Sealant cartridges have a 46 mm bore and a loose plastic piston, which this piece pushes forward with up to 1,500 N. It sits on an 8 mm rod against a shoulder with an M6 stud 5.5 mm long, held by a thin nut 3 mm high and 10 mm across flats; neither stud nor nut may touch the piston. Drawn right back, it stops against the flat end of a screw, 20 mm across with a 10 mm hexagon socket. It sees damp and sealant, and 100,000 are needed a year.

A flat plate would leave the nut standing proud, so the disc is dished forward: 6 mm deep overall in 1.5 mm sheet, which leaves 4.5 mm inside. The nut ends 1.5 mm below the rim and the stud 0.5 mm below it. The cone between centre and rim also stiffens thin sheet.

It is 40 mm across, 3 mm clear of the bore all round, so it enters a cartridge that isn't quite straight. The rim's flat ring, about 1.7 mm wide, presses the piston at roughly 7 MPa.

The centre is flat over about 11 mm. That seats the nut in front and the rod's shoulder behind, and it bridges the flats of the screw's socket at the back stop. The hole is 6.1 mm for the stud. S355 sheet is blanked, dished and pierced, then zinc plated against the damp.

The model, in CadQuery:

```python
"""Plunger disc."""

import math

import cadquery as cq

DISC_D, DISC_DEPTH = 40, 6  # enters a cartridge's 46 bore
DISC_T, DISC_CROWN_D, DISC_RIM, DISC_RADII, DISC_HOLE_D = 1.5, 14, 2.5, [6.5, 4], 6.1

rim = DISC_DEPTH - DISC_T
slope = math.atan2(rim, DISC_D / 2 - DISC_RIM - DISC_CROWN_D / 2)
crown_r, rim_r = DISC_RADII

# centres of the two bends, shared by the lower and upper skins
crown_c = (DISC_CROWN_D / 2 - crown_r * math.tan(slope / 2), crown_r)
rim_c = (DISC_D / 2 - DISC_RIM + rim_r * math.tan(slope / 2), rim - rim_r)


def below(centre, radius, angle):
    """Point on a bend, by its angle from straight below the centre."""
    return (centre[0] + radius * math.sin(angle), centre[1] - radius * math.cos(angle))


def above(centre, radius, angle):
    """Point on a bend, by its angle from straight above the centre."""
    return (centre[0] - radius * math.sin(angle), centre[1] + radius * math.cos(angle))


result = (
    cq.Workplane("XZ")
    .moveTo(DISC_HOLE_D / 2, 0)
    .lineTo(*below(crown_c, crown_r, 0))
    .threePointArc(below(crown_c, crown_r, slope / 2), below(crown_c, crown_r, slope))
    .lineTo(*above(rim_c, rim_r, slope))
    .threePointArc(above(rim_c, rim_r, slope / 2), above(rim_c, rim_r, 0))
    .lineTo(DISC_D / 2, rim)
    .lineTo(DISC_D / 2, DISC_DEPTH)
    .lineTo(*above(rim_c, rim_r + DISC_T, 0))
    .threePointArc(above(rim_c, rim_r + DISC_T, slope / 2), above(rim_c, rim_r + DISC_T, slope))
    .lineTo(*below(crown_c, crown_r - DISC_T, slope))
    .threePointArc(below(crown_c, crown_r - DISC_T, slope / 2), below(crown_c, crown_r - DISC_T, 0))
    .lineTo(DISC_HOLE_D / 2, DISC_T)
    .close()
    .revolve(360, (0, 0), (0, 1))
)
```
